Crumbs and batter cling to the returning side of a pancake machine's cooking belt, and this part wipes them off into a tray. It is carried by the upper edge of an upright steel strip, 1 mm thick and 232 mm long, with 6.7 mm of free height above the strip's foot; the belt is 230 mm wide and runs 2.8 mm above that edge at 12 mm/s, after passing plates at 220 °C. Its returning run is 505 mm long between the drums and weighs 57 g; it is drawn taut with about 30 N, and the strip stands 131 mm from one end of it. The part must come off for washing without tools and press only lightly, because the belt slips on its drum at 18 N; the yearly need is 1,000.

Silicone stands the hot belt and bends easily. The wiper has one section throughout, so it is cut from a length of profile, 230 mm long to match the belt.

Two legs, each 1.4 mm thick, straddle the steel strip. The slot between them is 0.8 mm wide and 4.5 mm deep on a 1 mm strip, so the legs are spread by 0.2 mm and grip it. No glue or screw is needed, and the wiper pulls off for washing. The legs end 2.2 mm above the strip's foot.

The lip rises 3.5 mm above the strip's edge, where the belt is only 2.8 mm away, so it lifts the belt by 0.7 mm. The lip itself hardly bends: it stands only 1.9 mm above its shoulders and would take tens of newtons to buckle, while the belt yields to far less. Lifting the belt takes 30 × 0.7 × (1/131 + 1/374) = 0.2 N, and the lip also carries half the run's weight, 0.3 N. With 0.5 N in all, the drag stays far below 18 N, even at a friction of 1. The lip tapers from 1.4 to 0.8 mm toward the tip, which gives it a narrow edge to wipe with. Whether so light a touch also takes off baked batter must be tried on the first machine.

The model, in FreeCAD:

```python
"""Wiper. Its length runs along z; y points up in the machine, with y = 0 on the strip's upper edge."""

import FreeCAD as App
import Part
from FreeCAD import Vector

WIPER_L = 230
WIPER = [(-1.8, -4.5), (-0.4, -4.5), (-0.4, 0), (0.4, 0), (0.4, -4.5), (1.8, -4.5), (1.8, 1.2), (0.6, 1.6), (0.3, 3.5), (-0.5, 3.5), (-0.8, 1.6), (-1.8, 1.2)]

outline = Part.makePolygon([Vector(x, y, 0) for x, y in WIPER + WIPER[:1]])
result = Part.Face(outline).extrude(Vector(0, 0, WIPER_L))
Part.show(result)
```
